Four of these legs carry a 60 kg drone, splayed 21° outward from the vertical. Distances run up the leg from the skid's axis.

The lower end stands in a clamped socket for 22 mm tube, with its floor at 12 mm. A clamp for a cross rung grips the leg at 295 mm. At 420 mm a collar ties the leg sideways to the body, with an M4 bolt through it. The top enters a 22.3 mm bore from 500 to 572 mm, with an M4 cross bolt at 563 mm. Both bolts run fore and aft.

The case that matters is touchdown at 1.5 m/s at full weight: 67 J over four legs. The leg should spring back, not stay bent. Outdoors, 240 a year.

Landing bends the leg sideways below the collar, so it must store energy without yielding. That favours a high yield stress, since the energy stored rises with its square. I use 7075-T6 tube, sawn to 560 mm and anodised.

At 22 × 2 mm the section modulus is 577 mm³. With 503 MPa yield and a 420 mm lever, the foot takes 690 N sideways. The tube gives about 18 N/mm there, so it stores ½ × 690² / 18 = 13 J. Its share is 17 J; the skids and their padding must take the difference, which a drop test has to show. 6061-T6 in the same size would store only about 4 J.

The holes are 4.1 mm at the collar and 4.5 mm at the top. Running fore and aft, they cross the tube at the neutral axis of this bending and cost little strength.

The part in build123d (millimetres):

```python
"""Leg. x runs up the leg from its lower end, which lies 12 mm from the skid's axis; z runs fore and aft on the drone."""

from functools import cache
from build123d import *

CLEAR = {3: 3.4, 4: 4.5, 5: 5.5, 6: 6.6}
LEG_D = 22
LEG_STOUT_WALL = 2
LEG_TOP = 572
LEG_BOLT_AT = 563
TEE_STOP = 12
STAY_AT = 420
STAY_HOLE = 4.1
DOWN = (0, 0, -1)
STANDING = (Align.CENTER, Align.CENTER, Align.MIN)
CUT = Mode.SUBTRACT


def bosses(points, way, d, length, mode=Mode.ADD):
    with Locations(*[Plane(p, z_dir=way).location for p in points]):
        Cylinder(d / 2, length, align=STANDING, mode=mode)


def holes(points, way, d, depth):
    bosses(points, way, d, depth, CUT)


LEG_TUBE = (TEE_STOP, LEG_TOP, (LEG_BOLT_AT,))


def tube(d, wall, start, end, bolts=()):
    """Along x from its first end, with upright holes for cross bolts."""
    with BuildPart() as length:
        with BuildSketch(Plane.YZ):
            Circle(d / 2)
            Circle(d / 2 - wall, mode=CUT)
        extrude(amount=end - start)
        if bolts:
            holes([(x - start, 0, d) for x in bolts], DOWN, CLEAR[4], 2 * d)
    return length.part


@cache
def make_leg():
    with BuildPart() as leg:
        add(tube(LEG_D, LEG_STOUT_WALL, *LEG_TUBE))
        holes([(STAY_AT - LEG_TUBE[0], 0, LEG_D)], DOWN, STAY_HOLE, 2 * LEG_D)
    return leg.part


result = make_leg()
```
